The gripper of a rental robot must come off its wrist quickly and go back in the same position. This hub stays on the wrist. Datum: the face of the roll actuator's output flange.

- Flange: Ø35, six M3 threads, 6 mm deep, on a 27 mm circle. Two Ø4 dowels on the same circle, midway between threads, stand 10 mm out.
- Gripper: a cup with a 45.0 mm bore, 7.5 mm deep. Its floor must stop 7 mm in front of the flange and has a round Ø4 hole and a slot, 4.02 mm wide and pointing at the hole, for the same dowels.
- The cup's rim takes four radial M3 screws, 3.7 mm in front of the flange, at 60°, 120°, 240° and 300° from the dowels' line.
- Loads: 7 N m of torque at peak, 2.5 N m of bending.
- 400 a year, many gripper changes each.

The rim guides the gripper on, the dowels centre and turn it, and the radial screws hold it on.

The hub is a 7 mm thick disc of Ø44.94, which gives 0.06 mm of play in the cup: close enough to lead it onto the dowels, loose enough to push on by hand. All edges have 0.4 mm chamfers, so the cup starts easily.

The dowels pass right through and stand 3 mm into the cup's floor. At 7 N m each carries 7 / 0.027 = 260 N. The six flange screws are sunk 3 mm, so the floor lies flat on the hub's face. Bending presses on that face at one side and pulls on the radial screws at the other.

The radial threads are 7.5 mm deep and run in between the flange screws, over 1.2 mm clear of their counterbores.

The dowels look the same after half a turn, and so would radial threads at 60°, 120°, 240° and 300°: the gripper could go back 180° wrong. So the first two threads sit at 65° and 115°. In a cup that is turned round, all four holes are then 2 mm off their threads, and no screw enters. The cup's designer is asked to move its holes at 60° and 120° to 65° and 115° as well. The hub itself fits the flange either way round, so the roll axis is zeroed once the hub and gripper are on.

Threads in bare 6061 wear out over many gripper changes, so all four holes are tapped for steel wire inserts, M3 and 4.5 mm long.

Turning gives a true rim in 6061-T6. The axial holes are then drilled on the mill and the radial threads cut in a jig. The inserts go in last, and their tangs are broken off and taken out, so that the screws can run through. A Ø19 bore goes through the middle.

The part in CadQuery (millimetres):

```python
"""Roll hub. Spigot on the roll actuator's flange that the gripper is pushed over"""

from math import cos, radians, sin
import cadquery as cq

CLEAR = 3.4  # M3 screws
INSERT_TAP, INSERT_DRILL = 3.65, 3.2  # holes for M3 wire inserts, 4.5 long
HEAD_BORE = 6
HEAD_H = 3
THREAD_DEEP, RUNOUT = 7.5, 1.5  # blind threads
DOWEL = 4
DOWEL_ANGLES = (60, 240)
PIN_FLOAT = 0.2  # the second pin of a pair has this room in its slot, toward the first and away from it
LEAD_IN = 0.4
FLANGE_PCD = 27
FLANGE_ANGLES = range(30, 360, 60)
CENTRE_HOLE = 19
PIN_FIT = 0.02
ROLL_HUB_D = 45
ROLL_HUB_T = 7
ROLL_PLAY = 0.06
RADIAL_ANGLES = (65, 115, 240, 300)  # uneven, so that no screw enters a cup that is half a turn wrong
RADIAL_Z = 3.7
ROLL_CLOCK = -60


def polar(r, angle):
    return r * cos(radians(angle)), r * sin(radians(angle))


def circle_of(d, angles, turn=0):
    """Places on a bolt circle."""
    return [polar(d / 2, a + turn) for a in angles]


def dowel_holes(depth, turn=0):
    """The hole and the slot that set the hub on the output flange's dowels, entered from below."""
    places = circle_of(FLANGE_PCD, DOWEL_ANGLES, turn)
    hole, other = places
    width = DOWEL + PIN_FIT
    reamed = cq.Workplane("XY").center(*hole).circle(DOWEL / 2).extrude(depth)
    slot = (
        cq.Workplane("XY")
        .center(*other)
        .slot2D(width + 2 * PIN_FLOAT, width, DOWEL_ANGLES[1] + turn)
        .extrude(depth)
    )
    mouths = cq.Workplane("XY").pushPoints(places).circle(DOWEL / 2 + 0.3).extrude(0.3, taper=45)
    return reamed.union(slot).union(mouths)


def radial_tap(r, z, angle):
    """Blind thread for a wire insert"""
    face = cq.Workplane("YZ", origin=(r, 0, z))
    thread = face.circle(INSERT_TAP / 2).extrude(-THREAD_DEEP)
    core = face.circle(INSERT_DRILL / 2).extrude(-(THREAD_DEEP + RUNOUT))
    return thread.union(core).rotate((0, 0, 0), (0, 0, 1), angle)


d = ROLL_HUB_D - ROLL_PLAY
result = (
    cq.Workplane("XY")
    .circle(d / 2)
    .circle(CENTRE_HOLE / 2)
    .extrude(ROLL_HUB_T)
    .faces("<Z or >Z")
    .edges()
    .chamfer(LEAD_IN)
    .faces(">Z")
    .workplane(origin=(0, 0, ROLL_HUB_T))
    .pushPoints(circle_of(FLANGE_PCD, FLANGE_ANGLES))
    .cboreHole(CLEAR, HEAD_BORE, HEAD_H)
    .cut(dowel_holes(ROLL_HUB_T, ROLL_CLOCK))
)
for a in RADIAL_ANGLES:
    result = result.cut(radial_tap(d / 2, RADIAL_Z, a))
```
